Close the bottom of our tracker's head, to IP54; 500 a year. Heights are from its underside, which the head stands on when off its tripod.

- **Housing above 36 mm:** aluminium, 122 mm outside, 100.1 mm bore, six M4 threads at 54.5 mm radius. The cap must return at the same angle after service.
- **Coupling plate, sunk below:** from 0.5 to 8.3 mm; a 44 mm hub with three 16 mm arms reaching 57.5 mm radius, and M4 screws at 51.5 mm. The tripod's clamping force stays inside it.
- **Slip ring:** at 19 mm, three M3 screws at 17.5 mm radius.
- **Encoder ring:** 90 mm across, 67 mm bore, at 17 mm, four M3 screws at 42 mm radius. Its board is 92 mm.
- **Cable socket:** M12 × 1, radial, at 22 mm.
- **Motor leads:** they come down a 3.5 mm tube at 45 mm radius, ending at 27 mm, and are plugged together after closing.

The head weighs 13.8 kg.

The cap is a cup that carries the encoder, so it must go back on centre and at the same angle. I turn it from 6061-T6, the housing's own metal, so the two grow together.

A 100 mm spigot, 8 mm high, enters the housing, and a 4 mm dowel sets the angle. An O-ring of 2 mm cord lies in its groove with 1.55 mm of room, which seals the joint. Six M4 screws come from below with their heads sunk.

Inside, the room is 94 mm wide to pass the 92 mm board. A raised 66.96 mm collar centres the encoder ring, and three posts lift the slip ring to its height.

The coupling plate lies in a recess of its own outline, 8.3 mm deep, so the head stands on the cap's rim. Only 2.7 mm of floor is left over the hub, which is enough because the clamping force stays in the plate.

The encoder ring's screw hole at 225° lies over an arm of the plate, where the floor is 8.7 mm thick. With 8 mm of thread and the usual three pitches below it, the hole would be 9.5 mm deep, break 0.8 mm into the recess and miss IP54. So the four encoder holes are flat-bottomed and 7.5 mm deep, with 6.5 mm of thread cut by a bottoming tap, which leaves 1.2 mm of floor.

Through an M20 × 1 hole in the floor the motor's leads are drawn out after closing, plugged together and pushed back; a screw plug then shuts it.

CAD program (FreeCAD, mm):

```python
"""Base cap."""

import math
import FreeCAD as App
import Part
from FreeCAD import Vector

SLIP = 0.04  # play of a pilot or hub, on the diameter
TIGHT = 0.02  # play of the dowel in the cap, on the diameter
PITCH = {2: 0.4, 2.5: 0.45, 3: 0.5, 4: 0.7, 5: 0.8, 6: 1, 8: 1.25, 12: 1.75}
FINE = 1  # pitch of the cable socket's and the screw plug's threads
CLEAR = {2: 2.2, 2.5: 2.7, 3: 3.4, 4: 4.5, 5: 5.5, 6: 6.6}
HEAD_BORE = 8  # round the head of an M4 screw
SEAT_TURNS = (105, 225, 345)
COUPLING_PLAY = 0.6  # of the coupling plate in its recess: 0.3 a side
BASE_D = 122
BASE_SPLIT = 36
BASE_SCREW_R, BASE_SCREW_Z, BASE_DOWEL_TURN, BASE_DOWEL_L = 54.5, 24, 30, 12
BASE_FLOOR, BASE_LEDGE, BASE_WELL_D, BASE_ROOM_D, BASE_PILOT_H = 11, 17, 56, 94, 8
COUPLING_Z, COUPLING_T, COUPLING_HUB, COUPLING_ARM, COUPLING_CORNER = 0.5, 7.8, 44, (57.5, 16), 6  # sunk in the underside, so that the head stands on its rim
COUPLING_SCREW_R = 51.5
COUPLING_TOP = COUPLING_Z + COUPLING_T
BASE_SEAL, BASE_SEAL_Z = (97, 2), 40  # O-ring: bore, cord
SOCKET_Z, SOCKET_D, SOCKET_L, SOCKET_FACE_D = 22, 12, 14, 20
AZ_STATOR = (100, 67, 28)
LEAD_R = 45
LEAD_TURN = 158
DUCT_Z = 27
DUCT_BED = 5
LEAD_WELL_R, LEAD_WELL_D, WELL_PLUG_L = 36, 20, 6  # under the duct: these leads are plugged through it once the base is shut
DOWEL_D = 4
SLIP_RING_Z = 19
SLIP_SCREW_R = 17.5
SLIP_POST_D = 6.5
ENCODER_SCREW_R = 42
READ_RING_PILOT = (67, 2)
READ_RING_THREAD, READ_RING_HOLE = 6.5, 7.5  # depths of the encoder ring's threads and of their core holes
UP = Vector(0, 0, 1)
DOWN = Vector(0, 0, -1)


def circle_of(r, count, start=0):
    turns = [math.radians(start + 360 * k / count) for k in range(count)]
    return [(r * math.cos(a), r * math.sin(a)) for a in turns]


def at_z(z, points):
    """Places on a level face."""
    return [Vector(x, y, z) for x, y in points]


def drill(shape, points, d, depth, way=DOWN):
    return shape.cut([Part.makeCylinder(d / 2, depth, p, way) for p in points])


def tap(shape, points, d, depth, way=DOWN):
    """Blind threads, with the core hole three pitches deeper."""
    shape = drill(shape, points, d, depth, way)
    return drill(shape, points, d - PITCH[d], depth + 3 * PITCH[d], way)


def dowel_holes(shape, points, d, depth):
    """Blind and reamed, with the drilled hole 1 deeper."""
    shape = drill(shape, points, d, depth)
    return drill(shape, points, round(d - 0.2, 1), depth + 1)


def groove(shape, rs, zs):
    ring = Part.makeCylinder(rs[1], zs[1] - zs[0], Vector(0, 0, zs[0]))
    ring = ring.cut(Part.makeCylinder(rs[0], zs[1] - zs[0], Vector(0, 0, zs[0])))
    return shape.cut(ring)


COUPLING_SCREWS = circle_of(COUPLING_SCREW_R, len(SEAT_TURNS), SEAT_TURNS[0])


def coupling_star(height, play=0.0):
    reach, width = COUPLING_ARM
    hub = Part.makeCylinder((COUPLING_HUB + play) / 2, height)
    arm = Part.makeBox(reach + play / 2, width + play, height, Vector(0, -(width + play) / 2, 0))
    arms = [arm.rotated(Vector(0, 0, 0), UP, turn) for turn in SEAT_TURNS]
    star = hub.multiFuse(arms).removeSplitter()
    upright = [e for e in star.Edges if e.BoundBox.ZLength > height / 2]
    return star.makeFillet(COUPLING_CORNER, upright)


BASE_DOWEL, SLIP_SCREWS = circle_of(BASE_SCREW_R, 1, BASE_DOWEL_TURN), circle_of(SLIP_SCREW_R, 3, 30)

r, pilot, room, well = BASE_D / 2, AZ_STATOR[0] / 2, BASE_ROOM_D / 2, BASE_WELL_D / 2
top, collar, step = BASE_SPLIT + BASE_PILOT_H, (READ_RING_PILOT[0] - SLIP) / 2, BASE_LEDGE + READ_RING_PILOT[1]

# half section, with its rounded lower rim
rim = 2.5
section = Part.makePolygon([Vector(x, 0, z) for x, z in [
    (r, rim), (r, BASE_SPLIT - 0.8), (r - 0.8, BASE_SPLIT), (pilot, BASE_SPLIT),
    (pilot, top - 1.5), (pilot - 0.5, top), (room, top), (room, BASE_LEDGE), (collar, BASE_LEDGE), (collar, step),
    (well + 1, step), (well, step - 1), (well, BASE_FLOOR), (0, BASE_FLOOR), (0, 0), (r - rim, 0)]])
bend = rim * math.sqrt(0.5)
rim_arc = Part.Arc(Vector(r - rim, 0, 0), Vector(r - rim + bend, 0, rim - bend), Vector(r, 0, rim))
profile = Part.Face(Part.Wire(section.Edges + [rim_arc.toShape()]))
cap = profile.revolve(Vector(0, 0, 0), UP, 360)

posts = [Part.makeCylinder(SLIP_POST_D / 2, SLIP_RING_Z - BASE_FLOOR, p) for p in at_z(BASE_FLOOR, SLIP_SCREWS)]
cap = cap.multiFuse(posts).removeSplitter()
cap = groove(cap, (BASE_SEAL[0] / 2, r), (BASE_SEAL_Z - 0.7 * BASE_SEAL[1], BASE_SEAL_Z + 0.7 * BASE_SEAL[1]))
cap = drill(cap, at_z(BASE_SPLIT, circle_of(BASE_SCREW_R, 6)), CLEAR[4], BASE_SPLIT)
cap = drill(cap, at_z(BASE_SCREW_Z, circle_of(BASE_SCREW_R, 6)), HEAD_BORE, BASE_SCREW_Z)
cap = dowel_holes(cap, at_z(BASE_SPLIT, BASE_DOWEL), DOWEL_D + TIGHT, BASE_DOWEL_L / 2 + 0.5)
cap = cap.cut(coupling_star(COUPLING_TOP, COUPLING_PLAY))
cap = tap(cap, at_z(COUPLING_TOP, COUPLING_SCREWS), 4, 10, UP)
for d, depth in ((3, READ_RING_THREAD), (3 - PITCH[3], READ_RING_HOLE)):  # flat-bottomed, for one lies over an arm of the coupling plate
    cap = drill(cap, at_z(BASE_LEDGE, circle_of(ENCODER_SCREW_R, 4, 45)), d, depth)
cap = tap(cap, at_z(SLIP_RING_Z, SLIP_SCREWS), 3, 6.5)
socket, inward = [Vector(0, r, SOCKET_Z)], Vector(0, -1, 0)
cap = drill(cap, socket, SOCKET_D, SOCKET_L + 3 * FINE, inward)  # M12 x 1
cap = drill(cap, socket, SOCKET_D - FINE, SOCKET_L + 6 * FINE, inward)
cap = drill(cap, socket, SOCKET_FACE_D, 1, inward)
cap = drill(cap, at_z(top, circle_of(LEAD_R, 1, LEAD_TURN)), DUCT_BED, top - DUCT_Z + 1)  # clears the lead duct
for d, depth in ((LEAD_WELL_D, WELL_PLUG_L + 2 * FINE), (LEAD_WELL_D - FINE, step + 1)):  # M20 x 1
    cap = drill(cap, at_z(0, circle_of(LEAD_WELL_R, 1, LEAD_TURN)), d, depth, UP)

result = cap.removeSplitter()
Part.show(result)
```
